Both legs of a walking toy hang on this shaft, which turns at 59 rpm either way. Along its axis, from the robot's middle, it runs greased in two plastic bearings of 5.15 mm bore, from 7.3 to 11.2 mm on each side. Between them a nylon clutch disc with a 5.24 mm bore must turn with the shaft; it occupies −5.9 to 2.6 mm. A coil spring, 9 mm outside and 7.4 inside, pushes toward the negative end with 11.5 N and needs a seat at −5.9.

Two identical cranks go on the ends, from 11.4 mm outward, in sockets 6.3 mm deep. Each has a D-shaped socket of 4.76 mm, its flat 1.88 mm from the axis, and its pin square to the flat's direction. The pins must end up 180° apart without a jig. A sideways push on a foot bends an end with 2.4 N m; the clutch limits torque to 0.09 N m. Yearly need: 100,000.

Bending decides the material. At the flatted end the section modulus is 9.0 mm³ in the weakest direction, so 2,400 N mm gives up to 267 MPa. Work-hardened C10C, at a yield of about 390, carries that.

Cold heading suits the shape, a 5 mm wire with one collar, and wastes almost nothing. The collar is 9.2 mm across and 1.2 thick. It seats the spring and clears the case by 0.2 mm. From it the steps only get smaller toward the positive end: a knurled 5.3 mm seat for the disc, the 5 mm journal and the 4.8 mm end. Spring, gear and disc therefore all slide on from there.

The ends are knurled for the press fit. Both flats are milled on the same side, 1.9 mm from the axis. Since one crank is turned end for end, like flats put the pins opposite each other, and one set-up cuts both. Zinc plating protects the steel.

The model, in FreeCAD:

```python
"""Crankshaft. Along z, which lies along the robot's x. Both flats face forward, so the two like cranks only go on opposed."""

import FreeCAD as App
import Part
from FreeCAD import Vector

OUTPUT_FACES = (-0.3, 2.6)
SHAFT_D, SHAFT_SEAT_D, SHAFT_COLLAR_D, SHAFT_COLLAR_X = 5, 5.3, 9.2, (-7.1, -5.9)  # crankshaft: journals, the disc's seat, the spring's collar
SHAFT_END_D, SHAFT_FLAT, SHAFT_END, HUB_START = 4.8, 1.9, 17.5, 11.4  # its ends with their flats, and the shoulders for the cranks


def shaft_profile():
    """(radius, place) of the crankshaft before its flats are cut."""
    r, end, seat, collar, (start, stop) = SHAFT_D / 2, SHAFT_END_D / 2, SHAFT_SEAT_D / 2, SHAFT_COLLAR_D / 2, SHAFT_COLLAR_X
    tip = [(r, HUB_START), (end, HUB_START), (end, SHAFT_END - 0.5), (end - 0.3, SHAFT_END), (0, SHAFT_END)]
    return [*((u, -z) for u, z in reversed(tip)), (r, start), (collar, start), (collar, stop), (seat, stop),
            (seat, OUTPUT_FACES[1]), (r, OUTPUT_FACES[1] + 0.3), *tip]


points = [Vector(u, 0, z) for u, z in shaft_profile()]
profile = Part.Face(Part.makePolygon(points + points[:1]))
shaft = profile.revolve(Vector(0, 0, 0), Vector(0, 0, 1), 360)
for z in (HUB_START, -SHAFT_END):
    shaft = shaft.cut(Part.makeBox(SHAFT_D - SHAFT_FLAT, 2 * SHAFT_D, SHAFT_END - HUB_START, Vector(-SHAFT_D, -SHAFT_D, z)))

result = shaft
Part.show(result)
```
